A drone's motor mount grips the end of a round arm tube between a fixed lower saddle and a removable upper half. Design the upper half. The datum is the tube's axis and the mount's shoulder, where the tube ends.

- The tube is 30 mm in diameter.
- The saddle runs 42 mm inwards from the shoulder and is 50 mm wide. Its flat top lies 0.5 mm below the axis.
- It has four M3 threads, 9 and 33 mm from the shoulder and 21 mm either side of the axis.
- The motor lifts up to 95 N, 46 mm beyond the shoulder, and tries to prise the tube out.
- Propeller blades sweep 39 mm above the axis.
- The grip must stay tight through vibration and outdoor use.
- Output is 1,200 a year.

The shape is the same all along the tube, so one extruded section in 6063-T6 gives it whole. A year's 1,200 pieces use only about 50 m of it. Each is sawn to 42 mm, drilled in a jig and anodised.

The lift prises about the tube's end, so the two far screws together hold 95 x 46 / 33 = 132 N. That is light work for M3. Tightening loads the cap far more. At 1 N m, usual for M3, each screw pulls about 1 / (0.2 x 0.003) = 1,670 N. The two on one side, 5.8 mm outside the root of the 2.5 mm arch, would bend it there to 3,340 x 5.8 / 44 = 440 MPa if the tube gave no support at its sides, and 6063-T6 yields at about 170 MPa. So tighten the screws to 0.3 N m only. That gives 500 N each and about 130 MPa in the arch, and the two far screws still clamp with 1,000 N against the lift's 132 N. Set them with medium threadlocker, so that vibration can't loosen them. The flanges are 5 mm thick for stiffness.

The flanges start 0.5 mm above the axis. With the saddle's 0.5 mm below it, that leaves a 1 mm gap, so the screws squeeze the tube before the flanges can meet. The bore's long edges are rounded 0.5 mm so as not to mark the tube. Its edges at the sawn ends are drawn sharp and must be deburred before anodising, for the same reason. At 17.5 mm high the arch stays well under the blades.

The part in CadQuery (millimetres):

```python
"""Pod cap."""

import cadquery as cq

CLEAR = {3: 3.4, 4: 4.5, 5: 5.5}
ARM_D = 30
SADDLE_L, SADDLE_W, SADDLE_D, SADDLE_GAP, SADDLE_LUG = 42, 50, 35, 0.5, 5
SADDLE_SCREWS = [(-x, y) for x in (9, SADDLE_L - 9) for y in (-21, 21)]

CAP_TOP = SADDLE_GAP + SADDLE_LUG

lugs = (
    cq.Workplane("YZ")
    .center(0, (SADDLE_GAP + CAP_TOP) / 2)
    .rect(SADDLE_W, SADDLE_LUG)
    .extrude(-SADDLE_L)
    .edges("|X")
    .fillet(1)
)
below = (
    cq.Workplane("YZ")
    .center(0, (SADDLE_GAP - SADDLE_D) / 2)
    .rect(2 * SADDLE_W, SADDLE_D + SADDLE_GAP)
    .extrude(-SADDLE_L)
)
bore = cq.Workplane("YZ").circle(ARM_D / 2).extrude(-SADDLE_L)
holes = (
    cq.Workplane("XY", origin=(0, 0, CAP_TOP))
    .pushPoints(SADDLE_SCREWS)
    .circle(CLEAR[3] / 2)
    .extrude(-(SADDLE_LUG + 1))
)

cap = (
    cq.Workplane("YZ")
    .circle(SADDLE_D / 2)
    .extrude(-SADDLE_L)
    .union(lugs)
    .cut(below)
    .cut(bore)
)

# Where the lugs meet the outside of the arch
cap = (
    cap.edges("|X")
    .edges(cq.selectors.BoxSelector(
        (-SADDLE_L, -SADDLE_D / 2, CAP_TOP - 0.1), (0, SADDLE_D / 2, CAP_TOP + 0.1)
    ))
    .fillet(1)
)

# The mouth of the bore
cap = (
    cap.edges("|X")
    .edges(cq.selectors.BoxSelector(
        (-SADDLE_L, -ARM_D / 2, SADDLE_GAP - 0.1), (0, ARM_D / 2, SADDLE_GAP + 0.1)
    ))
    .fillet(0.5)
)

result = cap.cut(holes)
```
